- Joins a robot's shoulder reducer and its motor unit to the cast base, all on one axis. Datum: the base's seat, z = 0.
- Base: Ø100 H7 bore, six M6 threads on Ø122, the first at 30° from +x, and a 4 mm dowel at (61, 0), standing 5 mm proud, for angle only.
- Reducer above: Ø85 register, its face at z 10.5, sixteen M4 threads on Ø77, an O-ring of 66 mm bore on that face. Its Ø61 input passes through from below.
- Motor unit below: Ø64 spigot with an O-ring, and a flat Ø98 face at z −4.5 with four M4 screws at radius 43, unevenly spaced at ±67.5° and ±157.5° from +x.
- A 5 mm setting pin passes at (−68, 0).
- The arm turns over it with its underside at z 16.5.
- Loads: 127 N m turning, about 100 N m tipping at rest. 1,000 a year.

Everything here is round and has to share one axis, so it is a turned part. The tipping moment bends a fairly thin ring, and C45 is three times as stiff as aluminium at the same thickness. It is blackened.

The ring is Ø150 and 12.5 mm high, with a spigot 4.5 mm deep into the base; its top stays 4 mm under the moving arm. A recess 2 mm deep centres the reducer, and the Ø64 bore takes the motor unit's spigot and passes the Ø61 input. That bore opens with a 20° lead-in, 1.5 mm high, so the O-ring isn't cut on entry.

The sixteen M4 screws come from below, with heads sunk 4.5 mm so that the motor unit lies flat over them. At 127 N m each carries 127 / 0.0385 / 16 = 206 N. The six M6 heads are sunk in the top. The dowel has a slot, since the spigot already centres the ring.

The model, in build123d:

```python
"""Shoulder ring."""

import math
from dataclasses import dataclass
from build123d import *

DOWN = (Align.CENTER, Align.CENTER, Align.MAX)
PITCH = {3: 0.5, 4: 0.7, 5: 0.8, 6: 1, 8: 1.25, 10: 1.5}  # ISO metric coarse
CLEAR = {3: 3.4, 4: 4.5, 5: 5.5, 6: 6.6, 8: 9, 10: 11}  # ISO 273 medium
FIT = 0.02  # taken off a spigot's diameter
LEAD = 0.5  # lead-in chamfers


def polar(r, angle, x=0, y=0):
    return x + r * math.cos(math.radians(angle)), y + r * math.sin(math.radians(angle))


def circle_of(count, d, start=0, x=0):
    return [polar(d / 2, start + 360 * k / count, x) for k in range(count)]


def lean(height, angle):
    return height * math.tan(math.radians(angle))


@dataclass(frozen=True)
class Holes:
    """Like holes, with their mouths at z on a face; way is -1 where the mouths look down."""

    at: list
    z: float
    d: float
    depth: float
    how: str = "drill"  # or tap, ream
    way: int = 1
    blind: bool = False
    head: tuple = (0, 0)  # counterbore: diameter, depth
    sink: float = 0  # countersink diameter
    face: Location = Location()

    @property
    def core(self):
        """Diameter and depth of the drill under a thread."""
        return {8: 6.8}.get(self.d, self.d - PITCH[self.d]), self.depth + 3 * PITCH[self.d] * self.blind

    def mouths(self, above=0):
        return [self.face * Pos(x, y, self.z + self.way * above) * Rot(90 - 90 * self.way, 0, 0) for x, y in self.at]

    def seats(self):
        """Where the screw heads bear."""
        return self.mouths(-self.head[1])

    def threads(self):
        return [{"male": False, "d": self.d, "pitch": PITCH[self.d], "from": list(a.position), "to": list(b.position)}
                for a, b in zip(self.mouths(), self.mouths(-self.depth))]


@dataclass(frozen=True)
class Reducer:
    """Hat-type strain wave unit whose cross-roller bearing has a tapped outer ring; z runs from the circular spline's face to the flexspline's."""

    spline_d: float
    spline_h: float
    outer_d: float
    race_d: float
    height: float
    flange: float
    wave_d: float
    spline_circle: float
    outer_circle: float
    screw: int
    seals: tuple  # bores of the two O-rings
    shaft_end: float  # where the motor shaft ends

    def spline_at(self, x=0):
        return circle_of(16, self.spline_circle, 11.25, x)

    def outer_at(self, x=0):
        return circle_of(12, self.outer_circle, 15, x)

    @property
    def spline_taps(self):
        return Holes(self.spline_at(), 0, self.screw, self.spline_h, "tap", -1)

    @property
    def outer_taps(self):
        return Holes(self.outer_at(), self.height - self.flange, self.screw, 3 * self.screw, "tap")


SIZE_25 = Reducer(85, 12, 110, 90, 34, 3.3, 61, 77, 102, 4, (66, 90), 7)  # J1
SPLINE_PILOT = 2
ROOM_H = 146
RING_D, RING_H, RING_Z = 150, 12.5, 158.5
RING_SPIGOT, RING_BORE = (100, 4.5), 64
SEAL_LEAD = 1.5
ZERO_PIN = 5
J1_ZERO = (-68, 0)
RING_AT = circle_of(6, 122, 30)
FLANGE_AT = [polar(43, angle) for angle in (-157.5, -67.5, 67.5, 157.5)]
DOWEL_HOLES = (3.98, 4.03)
RING_DOWEL_OUT = 5
RING_DOWEL = Holes([(61, 0)], RING_Z, DOWEL_HOLES[0], RING_Z - ROOM_H, "ream")  # clocks the ring
RING_ZERO = Holes([J1_ZERO], RING_H, ZERO_PIN, RING_H, "ream")
RING_BOLTS = Holes(RING_AT, RING_H, CLEAR[6], RING_H, head=(11, 6.5))
RING_SPLINE_BOLTS = Holes(SIZE_25.spline_at(), -RING_SPIGOT[1], CLEAR[4], RING_SPIGOT[1] + RING_H - SPLINE_PILOT, way=-1, head=(7.5, 4.5))
RING_FLANGE_TAPS = Holes(FLANGE_AT, -RING_SPIGOT[1], 4, 10, "tap", -1, True)


def drill(*groups):
    """Cuts the holes into the part that is being built."""
    for holes in groups:
        with Locations(*holes.mouths()):
            Cylinder(holes.d / 2, holes.depth, align=DOWN, mode=Mode.SUBTRACT)
            if holes.how == "tap" and holes.blind:
                Cylinder(holes.core[0] / 2, holes.core[1], align=DOWN, mode=Mode.SUBTRACT)
            if holes.head[0]:
                Cylinder(holes.head[0] / 2, holes.head[1], align=DOWN, mode=Mode.SUBTRACT)
            if holes.sink:
                Cone(holes.d / 2, holes.sink / 2, (holes.sink - holes.d) / 2, align=DOWN, mode=Mode.SUBTRACT)


def section(points):
    """The half section of a round piece, from (radius, z) points."""
    with BuildSketch(Plane.XZ) as sketch:
        with BuildLine():
            Polyline(*points, close=True)
        make_face()
    return sketch.sketch


def prism(sketch, z0, z1, taper=0, mode=Mode.ADD, face=Location()):
    """Extrudes a plan from z0 to z1; a positive taper narrows it on the way."""
    plan = face * Pos(0, 0, z0) * sketch
    return extrude(plan, abs(z1 - z0), dir=Plane(face).z_dir * math.copysign(1, z1 - z0), taper=taper, mode=mode)


def shoulder_ring_section():
    r, spigot, inner, pilot, low = RING_D / 2, (RING_SPIGOT[0] - FIT) / 2, RING_BORE / 2, SIZE_25.spline_d / 2, -RING_SPIGOT[1]
    return [(spigot - LEAD, low), (spigot, low + LEAD), (spigot, 0), (r - LEAD, 0), (r, LEAD), (r, RING_H - LEAD), (r - LEAD, RING_H),
            (pilot + LEAD, RING_H), (pilot, RING_H - LEAD), (pilot, RING_H - SPLINE_PILOT), (inner, RING_H - SPLINE_PILOT),
            (inner, low + SEAL_LEAD), (inner + lean(SEAL_LEAD, 20), low)]


def dowel_slot_plan(at, angle):
    """A dowel in a slot only clocks its piece."""
    with BuildSketch() as sketch:
        with Locations(at):
            SlotCenterToCenter(1, DOWEL_HOLES[1], rotation=angle)
    return sketch.sketch


with BuildPart() as part:
    revolve(section(shoulder_ring_section()), Axis.Z)
    prism(dowel_slot_plan(RING_DOWEL.at[0], 0), 0, RING_DOWEL_OUT + 1, mode=Mode.SUBTRACT)
    drill(RING_BOLTS, RING_SPLINE_BOLTS, RING_FLANGE_TAPS, RING_ZERO)

result = part.part
```
